- Rear half of a clamp that holds four cables and hoses where they rise out of a robot's turning deck. It takes their pull, so that the rubber seal below doesn't.
- Datum: the row of line centres, on the deck's milled face. x runs rearwards, y sideways.
- Lines on x = 0: 20 mm at y = 7, 13 mm at y = 28, 16 mm at y = −16, 8 mm at y = −32.
- Front half: its edge lies at x = −0.5, with M4 threads 14 deep at y = ±40, 5 mm above the deck.
- Deck: two M5 threads at x = 8, y = ±56.
- The seal's recess reaches x = 27 and y = ±48. The seal stands 1.5 mm proud and must be pressed flush.
- A welded hood frame leaves room to x = 33 and y = ±64, and at the rear corners to a 168.5 mm radius about x = −130.
- The lines flex below as the deck turns ±165°. Dry, under the hood. 300 a year.

The cap has to pull two ways: forwards to grip the lines, and down to squeeze the seal.

It is laser-cut from 10 mm aluminium 5052, which puts the four half-round notches in the outline at no extra cost. The thickness leaves 2.75 mm above and below the two 4.5 mm cross holes, which are drilled in a jig. M4 × 40 screws pass them and reach 12 mm into the front half.

The front edge stops at x = 0.5. That leaves a 1 mm gap between the halves, so the screws close on the lines and not on metal.

The laser leaves the notches with sharp edges, which would cut into the cables' jackets as the lines flex below. Their upper and lower edges are therefore rounded by 1 mm, with a corner-rounding cutter; that leaves 8 mm of the thickness to grip. The edges of the front half's notches must be rounded by 1 mm too before the lines are clamped, and its designer is asked to do so.

The two holes down to the deck are 6.6 mm for M5 screws. The cap can slide forwards as it grips, and is then screwed down.

At 27 mm deep it just covers the seal's recess, and its 125 mm width takes in the deck screws. The rear corners are rounded by 10 mm, because square ones would touch the hood frame. The M4 heads end at x = 31.5, at least 1.2 mm short of it.

The model, in build123d:

```python
"""Cleat cap.

Here x runs forwards from the deck's turning axis: the row of lines lies at x = -130, and the cap behind it. z = 0 is its underside, on the deck.
"""

import math
from typing import NamedTuple
from build123d import *

POWER_D = 20
ENCODER_D = 13
WELD_D = 16
GAS_D = 8
PITCH = {3: 0.5, 4: 0.7, 5: 0.8, 6: 1, 8: 1.25, 10: 1.5, 12: 1.75}
CLEAR = {3: 3.4, 4: 4.5, 5: 5.5, 6: 6.6, 8: 9, 10: 11}
CABLE_WELL = (-130, 46, 88)  # x, length, width
WELL_FACE = 294
WELL_LEDGE = 4
CLEAT_T, CLEAT_GAP, CLEAT_SCREWS, WELL_SCREWS = 10, 1, 80, (16, 112)
NOTCH_ROUND = 1  # on the notches' upper and lower edges, which would cut into the cables
WELL_LINES = [(CABLE_WELL[0], y, d) for y, d in ((7, POWER_D), (28, ENCODER_D), (-16, WELD_D), (-32, GAS_D))]  # x, y, diameter
TURRET_EARTHS = ((-109, 52), (-109, -52))
X = Vector(1, 0, 0)
Z = Vector(0, 0, 1)
CUT = Mode.SUBTRACT
BOTH = (1, -1)


def at(point, way, across=None):
    """A place whose z points along way."""
    return Plane(origin=point, x_dir=across, z_dir=way).location


def four(a, b):
    return [(a / 2 * i, b / 2 * j) for i in BOTH for j in BOTH]


def upward(wire):
    face = Face(wire)
    return face if face.normal_at().Z > 0 else -face


def outline(corners):
    """A face through corners (u, v), or (u, v, radius) where they are round."""
    face = upward(Wire.make_polygon([c[:2] for c in corners]))
    for u, v, r in (c for c in corners if len(c) > 2):
        face = face.fillet_2d(r, [min(face.vertices(), key=lambda p: math.dist((p.X, p.Y), (u, v)))])
    return face


def oblong(u0, u1, v0, v1, r=0):
    return outline([(u, v, r) if r else (u, v) for u, v in ((u0, v0), (u1, v0), (u1, v1), (u0, v1))])


def spun(profile, place=None):
    """A profile of (radius, z), or (radius, z, fillet), revolved about z."""
    section = Plane.XZ * outline(profile) if any(len(p) > 2 for p in profile) else Face(Wire.make_polygon([(r, 0, z) for r, z in profile]))
    solid = Solid.revolve(section, 360, Axis.Z)
    return place * solid if place else solid


class Holes(NamedTuple):
    """Holes from the points `at` into the metal, against `way`. Raw metal stands `top` above them; `head` is a counterbore down to them."""

    way: Vector
    at: list
    d: float
    depth: float
    kind: str = "clear"  # or "blind", "ream", "tap", "tap through", "sunk tap"
    top: float = 0
    head: float = 0
    fine: float = 0
    drilled: float = 0  # depth of the core hole, where it runs on
    pointed: bool = False  # it ends in the point of a twist drill

    @property
    def pitch(self):
        return self.fine or PITCH[self.d]

    @property
    def core_depth(self):
        return self.drilled or self.depth + {"tap": 3 * PITCH.get(self.d, 0), "ream": 2}.get(self.kind, 0)

    def solids(self):
        r, core = self.d / 2, (self.d - (self.pitch if "tap" in self.kind else 0.2)) / 2
        profile = [(0, self.top), (r, self.top), (r, -self.depth)]
        if self.head:
            head = self.head / 2
            profile[1:2] = [(head + self.top, self.top), (r, r - head)] if self.kind == "sunk tap" else [(head, self.top), (head, 0), (r, 0)]
        if self.core_depth > self.depth:
            profile += [(core, -self.depth), (core, -self.core_depth)]
        hole = spun(profile + [(0, -self.core_depth - 0.6 * core * self.pointed)] if self.depth else [(0, self.top), (self.head / 2, self.top),
            (self.head / 2, 0), (0, 0)])
        return [at(p, self.way) * hole for p in self.at]

    def threads(self):
        return [{"male": False, "d": self.d, "pitch": self.pitch, "from": Vector(p), "to": Vector(p) - self.way * self.depth} for p in self.at]


def machine(cuts):
    if tools := [solid for cut in cuts for solid in cut.solids()]:
        add(tools, mode=CUT)


WELL_POINTS = [(CABLE_WELL[0] + u, v, WELL_FACE) for u, v in four(*WELL_SCREWS)]


def well_box(grow=0.0, longer=0.0):
    x, length, width = CABLE_WELL
    return x - length / 2 - grow, x + length / 2 + grow, -width / 2 - grow - longer, width / 2 + grow + longer


def flat_holes(points, d, thickness, kind="clear"):
    return Holes(Z, [(p[0], p[1], thickness) for p in points], d, thickness, kind)


def plate(face, thickness, holes=(), windows=(), drilled=()):
    """A flat piece: holes are (u, v, diameter), windows are faces, and drilled ones are made after cutting."""
    with BuildPart() as sheet:
        with BuildSketch():
            add(face)
            for u, v, d in holes:
                with Locations((u, v)):
                    Circle(d / 2, mode=CUT)
            for window in windows:
                add(window, mode=CUT)
        extrude(amount=thickness)
        machine(drilled)
    return sheet.part


def well_half(face, s, gap=0.0):
    """What lies before (1) or behind (-1) the row of lines in the turret's well."""
    return (face & oblong(*sorted((CABLE_WELL[0] + s * gap / 2, CABLE_WELL[0] + s * 50)), -80, 80)).face()


CLEAT_BOX = well_box(WELL_LEDGE + 0.5, 14)
cleat_points = lambda x: [(x, s * CLEAT_SCREWS / 2, CLEAT_T / 2) for s in BOTH]
CLEAT_DRILLED = {
    1: [flat_holes(WELL_POINTS[:2], CLEAR[5], CLEAT_T), flat_holes(TURRET_EARTHS, CLEAR[4], CLEAT_T),
        Holes(-X, cleat_points(CABLE_WELL[0] + CLEAT_GAP / 2), 4, 14, "tap", pointed=True)],
    -1: [flat_holes(WELL_POINTS[2:], CLEAR[6], CLEAT_T), Holes(-X, cleat_points(CLEAT_BOX[0]), CLEAR[4], CABLE_WELL[0] - CLEAT_BOX[0])],
}
s = -1
drilled = True

cap = plate(well_half(oblong(*CLEAT_BOX, 10), s, CLEAT_GAP), CLEAT_T, WELL_LINES, (), CLEAT_DRILLED[s] * drilled)
notch_edges = [e for e in cap.edges().filter_by(GeomType.CIRCLE) if abs(e.arc_center.X - CABLE_WELL[0]) < 0.1]
result = cap.fillet(NOTCH_ROUND, notch_edges)
```
